On the 6 mm D-shaft of a robot's waist motor sits a hub that drives a brass pinion by friction and lets it slip at 0.9 N m. Heights count from the motor's mounting plate. The shaft reaches 11 mm up. The pinion has a 10 mm bore and occupies 7 to 16 mm; above it come a 2 mm washer and a disc spring that is 1.35 mm high when free and gives 420 N at 1.15 mm. This force must be adjustable. The waist gear's teeth come within 7.5 mm of the shaft's axis from 7 mm up, and a lid lies at 27 mm. The drive is covered and greased. One hub is needed each year.

The hub is a stepped sleeve, turned from free-cutting steel and blackened. Steel suits the fine thread and gives the brass pinion a hard surface to slip on.

Its lower part, 14 mm across and 6 mm long, starts 1 mm above the plate. Its top face is the friction flange. The 7 mm radius stays 0.5 mm inside the line of the gear's teeth. An M4 set screw through this part bears on the shaft's flat.

The upper part is a 9.96 mm journal, 18 mm long. The pinion runs on its plain portion. An M10 x 1 thread starts 1.5 mm above the pinion and takes a thin nut. Setting the spring needs 0.2 mm of travel, which is a fifth of a turn on this pitch. Thread lock then holds the nut, since the slipping pinion drags at it through washer and spring. The hub ends 2 mm below the lid. Its 6 mm bore is reamed right through.

The part in CadQuery (millimetres):

```python
"""Clutch hub. The motor's pinion is pressed on its flange with 420 N and slips at 0.9 N m, so that a hand that turns the torso can't break the worm.

z = 0 is the flange's face, 7 mm above the motor's mounting plate."""

import cadquery as cq

SLIP = 0.04
PINION_HUB_D = 14
PINION_HUB_L = 6
PINION_BORE = 6
CLUTCH_D = 10
CLUTCH_L = 18
TAP = 4  # drawn at the thread's size

flange = cq.Workplane("XY").circle(PINION_HUB_D / 2).extrude(-PINION_HUB_L)
clutch = cq.Workplane("XY").circle((CLUTCH_D - SLIP) / 2).extrude(CLUTCH_L).faces(">Z").edges().chamfer(0.6)
bore = cq.Workplane("XY", origin=(0, 0, -PINION_HUB_L)).circle(PINION_BORE / 2).extrude(PINION_HUB_L + CLUTCH_L)
tapped_hole = cq.Workplane("YZ", origin=(0, 0, -PINION_HUB_L / 2)).circle(TAP / 2).extrude(PINION_HUB_D / 2 + 0.5)

hub = flange.union(clutch).cut(bore).faces("<Z").edges().chamfer(0.3).cut(tapped_hole)

result = hub
```
